- Base plate of a 27 kg indoor robot; 200 a year.
- Datum: plate centre, x across, y rearward, mm.
- On top: pillars, M6 (±45,±92). Drive posts, M6 (±80,−8), (±80,18), with pressed 6 mm dowels (±80,−21), (±80,31). Spring seats, M5 (±110,−52), (±110,−63), closely aimed. Shell brackets, M5 (±133,±91), (±133,±105); their bends begin at x = ±140. Battery strap, M4 (±18,±76).
- Underneath: wheel blocks, M6 (±83,±110), (±83,±128). Battery tray, M4 (±45,±76). Loudspeaker, M3 (±33,−136). Charging socket, M3 (±12.5,134). Sensor wedges, M3 (±132,±123), (±132,±133), (±76.7,±147.1), (±67.6,±151.3).
- Passing through: battery 140 × 126; 150 mm tyres from x = ±129, moving 7 back and 4 ahead; their carriers, x = 101 to 119, within y = ±27; 80 × 30 wheels at (±108,±125); cable bushings for 25 mm holes at (0,−99), (0,100).

Everything is located from this plate, so I want one flat part with all its holes cut or jigged from one datum. Laser-cut 6061, then drilled, tapped and reamed, does that without a mould or die. At 5 mm thick, the M5 threads get one full diameter.

The width is 280, so the edges end exactly where the shell brackets' bends begin. The length is 316, which leaves 5 mm of metal beyond the outermost sensor screws' holes.

The tyre bays are 166 long: 75 of radius plus 7 of backward travel needs at most 82 of the 83 each way. Smaller bays from x = 97 let the carriers through, and slots 34 wide, open at the ends, clear the corner wheels. The battery opening is 142 × 130.

Dowel holes are reamed to 5.97 for a press fit. The spring seats' holes are 5.3 rather than 5.5, because those screws aim the seats.

CAD program (CadQuery, mm):

```python
"""Chassis plate."""

import math
import cadquery as cq


def four(x, y):
    return [(i * x, j * y) for i in (-1, 1) for j in (-1, 1)]


FOOT_AT = (157, 98)
FOOT_SCREWS = four(*FOOT_AT)
OMNI_D = 80
SLEEVE_IN = -17
CARRIAGE_H = 16
GROMMET_HOLE = 25  # hole in the panel
AXLE_COLLAR = -31
BATTERY = (140, 126, 100)
SPEAKER = (42, 58, 24, 66)
DOCK = (22, 16, 10, 25)
DOWEL_SEAT = 5.97
PLATE_T = 5
CHASSIS_W, CHASSIS_L, CHASSIS_R = 280, 316, 30
CHASSIS_Z = 70
CHASSIS_TOP = CHASSIS_Z + PLATE_T
TRACK = 300
WHEEL_BAY, CARRIER_BAY = (126, 83), (97, 29)  # cut-outs: from x, and half length
OMNI_AT, OMNI_BAY_Y = (108, 125), 95
BLOCK = (16, 32, 40)
BLOCK_SCREWS = [(0, -15), (0, 3)]
BLOCK_X = OMNI_AT[0] + SLEEVE_IN - BLOCK[0] / 2
CLEAR = {2.5: 2.9, 3: 3.4, 4: 4.5, 5: 5.5, 6: 6.6}  # ISO 273, medium
PILLAR_AT = (45, 92)
SPEAKER_AT, SPEAKER_WAY, DOCK_AT, DOCK_WAY = (0, -136), (0, -99), (0, 134), (0, 100)  # the loudspeaker hangs under the plate and faces the floor; each WAY is a hole for leads
CLIFF_AT = [(73, 151, 65), (134, 128, 0)]
WEDGE_TAPS = [(-2, -5), (-2, 5)]
TRAY_L = 128
TRAY_SCREW_X, TRAY_SCREW_Y = 45, 76
STRAP_SCREW_X = 18
BRACKET_X = 125
BRACKET_SCREWS = [(8, -7), (8, 7)]
CARRIER_T = 18
CARRIER_X = TRACK / 2 + AXLE_COLLAR - CARRIER_T / 2
RAIL_X = CARRIER_X - CARRIER_T / 2 - CARRIAGE_H
POST_T = 14
POST_Y = 5
GROOVE_DEEP = 2
POST_X = RAIL_X + GROOVE_DEEP - POST_T / 2
POST_SCREWS = 13
POST_DOWELS = 26
SEAT_L = 40
SEAT_SCREWS = [(0, -3), (0, -14)]
SEAT_CLEAR = 5.3  # ISO 273, fine: the two screws aim the seat
SEAT_Y = -CARRIER_BAY[1] - SEAT_L / 2


def sides(points):
    """Points of the left side (+x), then their mirror images."""
    return [(side * x, y) for side in (1, -1) for x, y in points]


def facing(origin, z_dir, x_dir):
    return cq.Location(cq.Plane(origin, x_dir, z_dir))


def spots(places, points):
    """Where points of placed pieces lie, seen from above."""
    return [(place * cq.Location(cq.Vector(*point))).toTuple()[0][:2] for place in places for point in points]


WEDGES = [facing((i * x, j * y, CHASSIS_Z), (0, 0, -1), (i * math.cos(math.radians(bearing)), j * math.sin(math.radians(bearing)), 0)) for x, y, bearing in CLIFF_AT for i, j in four(1, 1)]
BLOCKS = [cq.Location((x, y, CHASSIS_Z), (0, 0, 1), 0 if y > 0 else 180) for x, y in four(BLOCK_X, OMNI_AT[1])]
SEATS = [cq.Location((x, y, CHASSIS_TOP)) for x, y in sides([(CARRIER_X, SEAT_Y)])]
BRACKETS = [cq.Location((math.copysign(BRACKET_X, x), y, CHASSIS_TOP), (0, 0, 1), 0 if x > 0 else 180) for x, y in FOOT_SCREWS]
PILLARS = four(*PILLAR_AT)
TRAY_SCREWS = four(TRAY_SCREW_X, TRAY_SCREW_Y)
STRAP_SCREWS = four(STRAP_SCREW_X, TRAY_SCREW_Y)
BRACKET_TAPS, WEDGE_HOLES = spots(BRACKETS, BRACKET_SCREWS), spots(WEDGES, WEDGE_TAPS)
DOCK_TAPS = sides([(DOCK[3] / 2, DOCK_AT[1])])
SPEAKER_TAPS = sides([(SPEAKER[3] / 2, SPEAKER_AT[1])])
POST_HOLES = sides([(POST_X, POST_Y - POST_SCREWS), (POST_X, POST_Y + POST_SCREWS)])
POST_PINS = sides([(POST_X, POST_Y - POST_DOWELS), (POST_X, POST_Y + POST_DOWELS)])
BLOCK_HOLES, SEAT_HOLES = spots(BLOCKS, BLOCK_SCREWS), spots(SEATS, SEAT_SCREWS)
CHASSIS_WAYS = [SPEAKER_WAY, DOCK_WAY]
CHASSIS_TAPS = {5: BRACKET_TAPS, 4: TRAY_SCREWS + STRAP_SCREWS, 3: SPEAKER_TAPS + DOCK_TAPS}


def holes(*groups):
    """Cylinders of (diameter, points), to be taken out of a plate."""
    cylinders = cq.Workplane("XY")
    for d, points in groups:
        cylinders = cylinders.add(cq.Workplane("XY").pushPoints(points).circle(d / 2).extrude(PLATE_T).solids())
    return cq.Compound.makeCompound(cylinders.vals())


def window(width, length, radius):
    """A block with rounded corners, as thick as the plate."""
    return cq.Workplane("XY").rect(width, length).extrude(PLATE_T).edges("|Z").fillet(radius)


wheel_bays = cq.Workplane("XY").pushPoints(sides([(WHEEL_BAY[0] + 30, 0)])).rect(60, 2 * WHEEL_BAY[1]).extrude(PLATE_T)
carrier_bays = cq.Workplane("XY").pushPoints(sides([(CARRIER_BAY[0] + 30, 0)])).rect(60, 2 * CARRIER_BAY[1]).extrude(PLATE_T)

plate = (
    window(CHASSIS_W, CHASSIS_L, CHASSIS_R)
    .cut(wheel_bays)
    .cut(carrier_bays)
    .edges("|Z")
    .filter(lambda e: abs(e.Center().y) < WHEEL_BAY[1] + 1 and abs(e.Center().x) > WHEEL_BAY[0] - 1)
    .fillet(6)
    .edges("|Z")
    .filter(lambda e: abs(e.Center().x) < CARRIER_BAY[0] + 1)
    .fillet(4)
)

omni_bay = window(-2 * SLEEVE_IN, OMNI_D, 8)
for x, y in four(OMNI_AT[0], OMNI_BAY_Y + OMNI_D / 2):
    plate = plate.cut(omni_bay.translate((x, y, 0)))

plate = (
    plate.edges("|Z")
    .filter(lambda e: abs(e.Center().y) > CHASSIS_L / 2 - 10)
    .fillet(4)
    .cut(window(BATTERY[0] + 2, TRAY_L + 2, 3))
    .cut(cq.Workplane(obj=holes(*CHASSIS_TAPS.items(), (CLEAR[6], PILLARS + POST_HOLES + BLOCK_HOLES), (SEAT_CLEAR, SEAT_HOLES), (DOWEL_SEAT, POST_PINS), (CLEAR[3], WEDGE_HOLES), (GROMMET_HOLE, CHASSIS_WAYS))))
)

result = plate
```
